Last link of a robot wrist: tilts ±125° about x and carries the tool's reducer on z. The axes cross at the origin.

- Fork cheeks: inner faces at x = ±89.
- +x: tilting reducer's output, 130 mm across, face at x = 60, twelve M10 on 98 mm. Its 154 mm case ends at x = 68.
- -x: trunnion with 70 mm pilot, face at x = -86, six M6 on 90 mm.
- +z: tool reducer, 136 mm pilot 6 mm deep, face at z = 116, twelve M8 on 154 mm; 6 mm clocking pin, 77 mm out at -15°.
- Two 64 mm mitre gears mesh inside, in oil, and enter with trunnion and reducer.
- Fork buffers strike at x = -66, z = 100, y = ±66.
- Stay at y = 85.5: M6 at z = 64 and 86. Gauge bar 45° from it toward +x, 86.1 mm out: M6 at z = 96, 6 mm pins at z = 85 and 107.
- Peak torque 3,060 N m about x; 400 yearly.

The housing is an oil-tight box with two openings and three machined seats, so it's sand cast in A356 round cores; light metal matters at the end of an arm.

A barrel 184 mm across and 172 mm wide leaves 3 mm to each cheek. Its round wall is 14 mm. The end walls follow their threads: 27 mm behind the tilting reducer, where the M10 holes are drilled about 25 mm deep, and 22 mm at the trunnion for M6. None of these threads breaks into the oil.

A nose rises to the tool reducer's seat. Its 72 mm bore and the trunnion's 70 mm bore both pass a 64 mm gear, so each gear goes in already fixed to its shaft.

A cast block, 132 mm wide, meets the buffers. Two pads carry the stay and the gauge bar. The tool reducer's pin gets a short slot, since the pilot already centres the reducer; the gauge bar's two pins are pressed into round holes. A plug at the bottom drains the oil. The nose has 49 mm of metal between its bore and its outside, against 22 mm in the trunnion wall, so it freezes last and needs a riser on its seat, which is machined afterwards.

The part in build123d (millimetres):

```python
"""Swing housing."""

import functools
import math
from collections import namedtuple
from build123d import *

CUT = Mode.SUBTRACT
HERE = Location()
PITCH = {3: 0.5, 4: 0.7, 5: 0.8, 6: 1, 8: 1.25, 10: 1.5, 12: 1.75, 16: 2, 20: 2.5, 24: 3}
DOWEL_GRIP = 0.03  # off the hole that a pin is pressed into
MOUTH_SLOPE = math.tan(math.radians(30))
Drilling = namedtuple("Drilling", "at d depth tap pitch tap_depth through reamed flat", defaults=(0, 0, 0, True, False, False))
Mouth = namedtuple("Mouth", "at d depth", defaults=(1.2,))  # the 30 degree lead-in of a milled bore
Bolts = namedtuple("Bolts", "count circle size")
PinSlot = namedtuple("PinSlot", "at width depth")


def facing(way, x=0, y=0, z=0):
    """A place whose z axis points that way; on upright faces its y axis points up."""
    normal, across = {"+x": ((1, 0, 0), (0, 1, 0)), "-x": ((-1, 0, 0), (0, -1, 0)), "+y": ((0, 1, 0), (-1, 0, 0)),
                      "-y": ((0, -1, 0), (1, 0, 0)), "+z": ((0, 0, 1), (1, 0, 0)), "-z": ((0, 0, -1), (1, 0, 0))}[way]
    return Plane((x, y, z), across, normal).location


def up(z):
    return Pos(0, 0, z)


def spin(angle):
    return Rot(0, 0, angle)


def polar(radius, angle):
    return radius * math.cos(math.radians(angle)), radius * math.sin(math.radians(angle))


def ring(bolts, phase=0.5):
    return [polar(bolts.circle / 2, (k + phase) * 360 / bolts.count) for k in range(bolts.count)]


def oblong(x0, x1, y0, y1, radius=0):
    return [(x0, y0, radius), (x1, y0, radius), (x1, y1, radius), (x0, y1, radius)]


def outline(corners):
    """A sketch through corners (x, y) or (x, y, radius)."""
    edges, joints = [], []
    for before, corner, after in zip([corners[-1], *corners], corners, [*corners[1:], corners[0]]):
        p, radius = Vector(*corner[:2]), corner[2] if len(corner) > 2 else 0
        if not radius:
            joints.append((p, p))
            continue
        a, b = (Vector(*before[:2]) - p).normalized(), (Vector(*after[:2]) - p).normalized()
        half = math.acos(a.dot(b)) / 2
        joints.append((p + a * radius / math.tan(half), p + b * radius / math.tan(half)))
        edges.append(Edge.make_three_point_arc(joints[-1][0], p + (a + b).normalized() * radius * (1 / math.sin(half) - 1), joints[-1][1]))
    edges += [Edge.make_line(a[1], b[0]) for a, b in zip(joints, [*joints[1:], joints[0]]) if (a[1] - b[0]).length > 1e-6]
    return Face(Wire(edges))


def circle(d, x=0, y=0):
    return Face(Wire.make_circle(d / 2, Plane((x, y, 0))))


def lobe(r0, r1, span):
    """A sketch round two circles, r0 at the origin and r1 at y = -span."""
    lean = math.degrees(math.asin((r0 - r1) / span))
    (x0, y0), (x1, y1) = polar(r0, -lean), polar(r1, -lean)
    return Face(Wire([Edge.make_three_point_arc((x0, y0), (0, r0), (-x0, y0)), Edge.make_line((-x0, y0), (-x1, y1 - span)),
                      Edge.make_three_point_arc((-x1, y1 - span), (0, -span - r1), (x1, y1 - span)), Edge.make_line((x1, y1 - span), (x0, y0))]))


def prism(sketch, z0, z1, at=HERE, mode=Mode.ADD, taper=0):
    face = outline(sketch) if isinstance(sketch, list) else sketch.face()
    face = face if face.normal_at().Z > 0 else -face
    extrude(at * up(z0) * face, amount=z1 - z0, taper=taper, mode=mode)


def disc(d, z0, z1, at=HERE, mode=Mode.ADD):
    prism(circle(d), z0, z1, at, mode)


def block(x0, x1, y0, y1, z0, z1, radius=0, at=HERE, mode=Mode.ADD):
    prism(oblong(x0, x1, y0, y1, radius), z0, z1, at, mode)


def spun(corners, at=HERE, mode=Mode.ADD):
    """Revolves corners (r, z) or (r, z, radius) about the z axis of a place."""
    revolve(at * Plane.XZ.location * outline(corners), Axis(at.position, Plane(at).z_dir), mode=mode)


def lead_in(mouths):
    for at, d, depth in mouths:
        spun([(d / 2 - MOUTH_SLOPE, 0), (d / 2 + depth * MOUTH_SLOPE, 0), (d / 2 - MOUTH_SLOPE, -depth - 1)], at, CUT)


def bored(face, points, d, depth, through=True, reamed=False):
    return [Drilling(face * Pos(*p), d, depth, through=through, reamed=reamed) for p in points]


def tapped(face, points, size, depth, through=False, pitch=0):
    pitch = pitch or PITCH[size]
    return [Drilling(face * Pos(*p), round(size - pitch + 0.01, 1), depth + (0 if through else 2 * pitch), size, pitch, depth, through) for p in points]


def ports(places, size, depth, through=False, pitch=0):
    return [hole for at in places for hole in tapped(at, [(0, 0)], size, depth, through, pitch)]


def plug_ports(places, wall):
    return ports(places, 16, wall, True, 1.5)


GAUGE_REACH = 22
SMALL_DOWEL = (6, 24)


def dowel_holes(face, points, pin, tight):
    return bored(face, points, pin[0] - DOWEL_GRIP if tight else pin[0] + 0.02, pin[1] / 2 + (0 if tight else 1), False, True)


SLOT_PLAY, SLOT_FREE = 0.02, 1  # across a pin's slot, and each way along it


def pin_slot(face, point, pin, toward=(0, 0)):
    """A pin that only clocks a piece stands in a slot toward the pilot or the other pin, so that their distance may scatter."""
    return PinSlot(face * Pos(*point) * spin(math.degrees(math.atan2(point[1] - toward[1], point[0] - toward[0]))), pin[0] + SLOT_PLAY, pin[1] / 2 + 1)


def slot_outline(slot):
    return spin(90) * Pos(0, SLOT_FREE) * lobe(slot.width / 2, slot.width / 2, 2 * SLOT_FREE)


def cut_slots(slots):
    for slot in slots:
        prism(slot_outline(slot), -slot.depth, 0, slot.at, CUT)


def drill(holes):
    """Cuts holes down from their places; threads stand at the major diameter, and blind holes end in the drill's point."""
    tools = []
    for hole in holes:
        r = hole.d / 2
        side = [(hole.tap / 2, 0.5), (hole.tap / 2, -hole.tap_depth)] if hole.tap else [(r, 0.5), (r, -hole.depth)]
        if hole.tap and not hole.through:
            side += [(r, -hole.tap_depth), (r, -hole.depth)]
        tip = (0, -hole.depth - (0 if hole.through else 0.6 * r))
        tools.append(hole.at * Solid.revolve(Plane.XZ.location * outline([(0, 0.5), *side, tip]), 360, Axis.Z))
    add(tools, mode=CUT)


Reducer = namedtuple("Reducer", "flange flange_t body spigot length case_bolts output output_bolts sleeve sink ratio")
A4_GEAR = Reducer(222, 18, 180, 6, 85, Bolts(12, 204, 8), 156, Bolts(12, 116, 10), 70, 10, 156)
A5_GEAR = Reducer(189, 18, 154, 2, 72, Bolts(12, 173, 8), 130, Bolts(12, 98, 10), 40, 9, 156)
A6_GEAR = Reducer(170, 16, 136, 6, 72, Bolts(12, 154, 8), 116, Bolts(12, 98, 8), 40, 0, 111)
OUTPUT_PILOT = 6
CASE_PINS = {A4_GEAR: [polar(102, 97.5)], A6_GEAR: [polar(77, -15)]}  # clock the cases that carry a zeroing notch


def case_phase(gear):
    return 0 if gear is A6_GEAR else 0.5


CHEEK_SEAT = 114
TRUNNION_PILOT = 70
TRUNNION_BOLTS = Bolts(6, 90, 6)
SWING_HALF = 86
SWING_R = 92
NOSE_R = 85
A6_SEAT_Z = 116
A5_STOP_X = -66
A5_STOP_HALF = 66
A5_STOP_Z = 100
A5_FACE_X = CHEEK_SEAT + A5_GEAR.flange_t - A5_GEAR.length
SWING_PLUG = facing("-z", -15, 0, -SWING_R)
FLANGE_D = 160
BAR_T = 15.875
BAR_ENDS = (78, 203)
BAR_BOLT = [(0, 96)]
BAR_PINS = [(0, 85), (0, 107)]
BAR_AT = spin(-45) * facing("+y", y=FLANGE_D / 2 + GAUGE_REACH - BAR_T)
SWING_MOUTHS = [Mouth(up(A6_SEAT_Z), A6_GEAR.body), Mouth(facing("+x", A5_FACE_X + OUTPUT_PILOT), A5_GEAR.output), Mouth(facing("-x", -SWING_HALF), TRUNNION_PILOT)]
STAY_AT = facing("+y", y=NOSE_R + 0.5)
STAY_BOLTS = [(0, 64), (0, 86)]
SWING_HOLES = (tapped(facing("+x", A5_FACE_X), ring(A5_GEAR.output_bolts), 10, 19.5) + tapped(facing("-x", -SWING_HALF), ring(TRUNNION_BOLTS), 6, 15)
               + tapped(up(A6_SEAT_Z), ring(A6_GEAR.case_bolts, case_phase(A6_GEAR)), 8, 16) + plug_ports([SWING_PLUG], 15) + tapped(STAY_AT, STAY_BOLTS, 6, 16)
               + tapped(BAR_AT, BAR_BOLT, 6, 16) + dowel_holes(BAR_AT, BAR_PINS, SMALL_DOWEL, True))
SWING_SLOTS = [pin_slot(up(A6_SEAT_Z), *CASE_PINS[A6_GEAR], SMALL_DOWEL)]


@functools.cache
def swing_casting():
    with BuildPart() as part:
        spun([(0, -SWING_HALF), (SWING_R, -SWING_HALF, 6), (SWING_R, SWING_HALF, 6), (0, SWING_HALF)], facing("+x"))
        spun([(0, 0), (74, 0), (NOSE_R, 92, 60), (NOSE_R, A6_SEAT_Z), (0, A6_SEAT_Z)])
        block(-14, 14, 52, 112, -16, 0, 5, STAY_AT)
        block(-13, 13, BAR_ENDS[0], 114, -16, 0, 5, BAR_AT)
        block(A5_STOP_X - 12, A5_STOP_X + 20, -A5_STOP_HALF, A5_STOP_HALF, A5_STOP_Z - 14, A5_STOP_Z + 12, 3)
        spun([(0, -SWING_HALF), (TRUNNION_PILOT / 2, -SWING_HALF), (TRUNNION_PILOT / 2, -64), (78, -64, 10), (78, 33, 10), (0, 33)], facing("+x"), CUT)
        spun([(0, 50), (32.5, 50), (32.5, A6_SEAT_Z - 7), (A6_GEAR.body / 2, A6_SEAT_Z - 7), (A6_GEAR.body / 2, A6_SEAT_Z), (0, A6_SEAT_Z)], mode=CUT)
        disc(72, 12, A6_SEAT_Z, mode=CUT)
        disc(A5_GEAR.output, A5_FACE_X, SWING_HALF, facing("+x"), CUT)
        disc(A5_GEAR.body + 4, A5_FACE_X + OUTPUT_PILOT, SWING_HALF, facing("+x"), CUT)
    return part.part


with BuildPart() as part:
    add(swing_casting())
    lead_in(SWING_MOUTHS)
    cut_slots(SWING_SLOTS)
    drill(SWING_HOLES)

result = part.part
```
